- Function: holds one of the two bearings of a lever's pivot shaft.
- Datum: the middle of the steel beam's top face on which it stands, 101.6 mm wide fore and aft. The shaft's axis is 87.6 mm above.
- An oval bearing flange, 130 mm tall, 68 mm wide and 14 mm thick, bolts to the inner face. Bolt centres are 99 mm apart, one above the other.
- Bolts: two M14 x 90 at 70 N m, with a 2.5 mm washer at each end and a 17 mm nut.
- A steel crush sleeve, 22.2 mm outside, surrounds each bolt and ends flush with both faces.
- Load: 1.5 kN up or down, 16 mm in from the inner face; 500 N forward.
- Indoors, no water jets.
- 240 needed a year.

The bolt sets the depth. Of its 90 mm, flange, washers and nut use 36, which leaves 54. Rectangular tube of 101.6 x 50.8 mm fits that, stands on the full width of the beam and gives the 68 mm flange a flat seat.

The bending is 1,500 × (16 + 25.4) = 62 N m, only about 5 MPa, so S235 with a 2.5 mm wall will do. Clamping is the real danger: 70 N m on an M14 bolt is roughly 25 kN, which would dent such a wall. The holes are therefore 22.5 mm, for the sleeves, and are drilled through both walls in one go so that they line up. They lie 38.1 and 137.1 mm up.

The flange ends at 152.6 mm and the post at 163. Its top stays open, so it needs no vent.

The model, in OpenSCAD:

```openscad
// Bearing post. Its x runs up from the beam's top face, its y fore and aft from the middle of the beam's width.

$fn = 96;

WALL = 2.5;  // wall and corner radius of the tubes
CORNER = 5;
FLOOR_W = 101.6;
FLOOR_H = 50.8;
BRIDGE_Z = 507;
PIVOT_Z = 620;
BEARING_POST_L = 163;
CRUSH_HOLE = 22.5;
BEARING_POST_Z = BRIDGE_Z + FLOOR_H / 2;
UNIT_E = 99;

module rounded_rect(w, h, r) {
    offset(r = r)
        square([w - 2 * r, h - 2 * r], center = true);
}

module box_tube(w, h, start, end, wall = WALL, corner = CORNER) {
    translate([start, 0, 0])
        rotate([90, 0, 90])
            linear_extrude(height = end - start)
                difference() {
                    rounded_rect(w, h, corner);
                    rounded_rect(w - 2 * wall, h - 2 * wall, corner - wall);
                }
}

module holes() {
    for (side = [-1, 1])
        translate([PIVOT_Z - BEARING_POST_Z + side * UNIT_E / 2, 0, 0])
            cylinder(d = CRUSH_HOLE, h = 2 * FLOOR_H, center = true);
}

difference() {
    box_tube(FLOOR_W, FLOOR_H, 0, BEARING_POST_L);
    holes();
}
```
